A 2 mm aluminium wall divides a vehicle's cargo deck from its equipment bay. Between two posts, 950 mm apart in the clear, the wall is flat and carries small devices of up to 1.5 kg each and, higher up, one of up to 12 kg, so it tends to bulge and drum on rough ground. This piece stiffens it on the equipment side, along a horizontal line 1,460 mm above the ground. The devices begin at 1,478 mm, and at the line's height the wheel arches leave 780 mm of length, centred between the posts. The cargo side must stay free of anything that could catch a load. The bay shakes, and is damp: some rain and spray come in through its louvres, and run off through drains in its floor. 120 are needed a year.

To stiffen a thin sheet, material has to stand off it. A 25 x 15 x 2 mm angle does that: its own second moment is about 1,340 mm⁴, against 17 mm⁴ for a 25 mm strip of the 2 mm wall. Angle of 6061-T6 is a stock section, so the piece is only sawn and drilled in a jig, and aluminium on an aluminium wall avoids a galvanic pair.

The 25 mm leg lies on the wall and the 15 mm leg stands out along its lower edge. The top edge ends at 1,471.5 mm, 6.5 mm below the devices. At 650 mm long it stays clear of both arches. Six 4.2 mm holes, 124 mm apart, take blind rivets, which leave only low heads on the cargo side.

The model, in build123d:

```python
"""Lower stiffener."""

import math
from build123d import *

def sin(degrees):
    return math.sin(math.radians(degrees))


def tan(degrees):
    return math.tan(math.radians(degrees))


WALL_X = 600
SKIN = 2
HULL_X = WALL_X + SKIN
STIFFENER, STIFFENERS = (25, 15), ((1655, 440, 8), (1460, 310, 6))  # legs of the angle, on the wall and off it; height, last rivet and number of rivets of an upper stiffener and of this one


def outline(corners):
    """A closed outline through corners (u, v), or (u, v, radius) where it is rounded."""
    points, runs = [Vector(*c[:2]) for c in corners], []
    for k, (p, corner) in enumerate(zip(points, corners)):
        back, on = (points[k - 1] - p).normalized(), (points[(k + 1) % len(points)] - p).normalized()
        if len(corner) > 2 and corner[2]:
            half, r = back.get_angle(on) / 2, corner[2]
            runs.append((p + back * (r / tan(half)), p + (back + on).normalized() * (r / sin(half) - r), p + on * (r / tan(half))))
        else:
            runs.append((p,))
    with BuildSketch() as sketch:
        with BuildLine():
            for last, run in zip(runs[-1:] + runs, runs):
                if (last[-1] - run[0]).length > 1e-6:
                    Line(last[-1], run[0])
                if len(run) == 3:
                    ThreePointArc(*run)
        make_face()
    face = sketch.face()
    return face if face.normal_at().Z > 0 else -face


def holes(spots, d, depth):
    with Locations(*spots):
        Hole(d / 2, depth)


def at(point, way=(0, 0, 1)):
    return Plane(point, z_dir=way).location


def spread(first, last, count):
    return [first + (last - first) * (k / (count - 1)) for k in range(count)]


OUT = (1, 0, 0)


def stiffener_rivets(k):
    z, last, count = STIFFENERS[k]
    return [at((WALL_X, y, z), (-1, 0, 0)) for y in spread(-last, last, count)]


def stiffener_corner(k):
    """Where the heel of the angle lies, and half its length."""
    z, last, _ = STIFFENERS[k]
    return (HULL_X, 0, z - STIFFENER[0] / 2 - 1), last + 15


k = 1

with BuildPart() as part:
    (flat, standing), (corner, half) = STIFFENER, stiffener_corner(k)
    with BuildSketch(Plane(corner, x_dir=OUT, z_dir=(0, -1, 0))):
        add(outline([(0, 0), (standing, 0), (standing, SKIN), (SKIN, SKIN), (SKIN, flat), (0, flat)]))
    extrude(amount=half, both=True)
    holes(stiffener_rivets(k), 4.2, 5)

result = part.part
```
